Children unscrew this cap by hand to clean a cornet's valve; it closes the lower end of the casing but must let the room under the piston breathe, as the 17 mm piston moves 15 mm in about 0.03 s. Below a shoulder 20 mm across, the casing has a 1 mm relief and then a male thread of 19 × 0.5 mm that ends 5 mm under the shoulder. The valves stand 24 mm apart with a cap on each, condensed water and oil collect here, the outside is silver plated, and 9,000 are needed a year.

A stroke moves 227 × 15 = 3,400 mm³ of air. Through a 3 mm vent that is about 16 m/s, which holds the piston back by only some 0.1 N, and the same hole lets water drip out.

I turn the cap from free-cutting brass bar, sleeve and thread first, then the underside. The thread is 5.8 mm deep, so the sleeve lands on the casing's shoulder before the casing's end reaches the bottom of the thread.

The sleeve is 20.4 mm across, which leaves 0.7 mm outside the thread. Below it a rounded rim of 23 mm is there for the fingers and clears the next cap by 1 mm. On a smooth rim of polished silver a child's oily fingers, which on the middle cap reach it only at the cornet's left and right, would slip. So it has a straight knurl all round, 90 grooves 0.3 mm deep at a pitch of 0.8 mm, finished to no more than 23 mm across so that the 1 mm stays. The floor is 1.5 mm thick, with a small raised land round the vent.

The thread is masked during plating so that its fit stays.

CAD program (FreeCAD, mm):

```python
"""Bottom cap, mouth up. Heights are from its underside; the casing's shoulder lands at BOTTOM_SEAT."""

import FreeCAD as App
import Part
from FreeCAD import Vector

CASING_D = 20
BOTTOM_SEAT = 9
BOTTOM_THREAD = 19
FINE = 0.5
CAP_TAPPED = 5.8
CAP_FLOOR = 2.2
CAP_D = 23
VENT_D = 3
KNURL_TEETH = 90
KNURL_DEEP = 0.3

thread, r, sleeve, tapped = BOTTOM_THREAD / 2, CAP_D / 2, CASING_D / 2 + 0.2, BOTTOM_SEAT - CAP_TAPPED
axis = Vector(0, 0, 1)


def fillet_rim(shape, rim_r, z, fillet_r):
    """Round the circular edge of radius rim_r at height z."""
    edges = [
        e for e in shape.Edges
        if isinstance(e.Curve, Part.Circle)
        and abs(e.Curve.Radius - rim_r) < 1e-4
        and abs(e.Curve.Center.z - z) < 1e-4
    ]
    return shape.makeFillet(fillet_r, edges)


# Straight knurl for the fingers: V grooves cut inward from CAP_D, which run out in the rim's roundings
groove = Part.Face(Part.makePolygon([
    Vector(r + KNURL_DEEP, 0, 0),
    Vector(r, KNURL_DEEP, 0),
    Vector(r - KNURL_DEEP, 0, 0),
    Vector(r, -KNURL_DEEP, 0),
    Vector(r + KNURL_DEEP, 0, 0),
])).extrude(Vector(0, 0, BOTTOM_SEAT))
knurl = [groove.rotated(Vector(), axis, (i + 0.5) * 360 / KNURL_TEETH) for i in range(KNURL_TEETH)]

profile = [
    (VENT_D / 2, 0), (3, 0), (3.7, 0.7), (r, 0.7), (r, 3.5), (sleeve, 4.8), (sleeve, BOTTOM_SEAT), (thread, BOTTOM_SEAT),
    (thread, tapped), (thread - FINE / 2, tapped), (thread - FINE / 2, CAP_FLOOR), (VENT_D / 2, CAP_FLOOR),
]
points = [Vector(x, 0, z) for x, z in profile]
cap = Part.Face(Part.makePolygon(points + points[:1])).revolve(Vector(), axis, 360)
cap = fillet_rim(cap, r, 0.7, 1)
cap = fillet_rim(cap, r, 3.5, 1.5)
cap = fillet_rim(cap, sleeve, 4.8, 1)

result = cap.cut(knurl).removeSplitter()
Part.show(result)
```
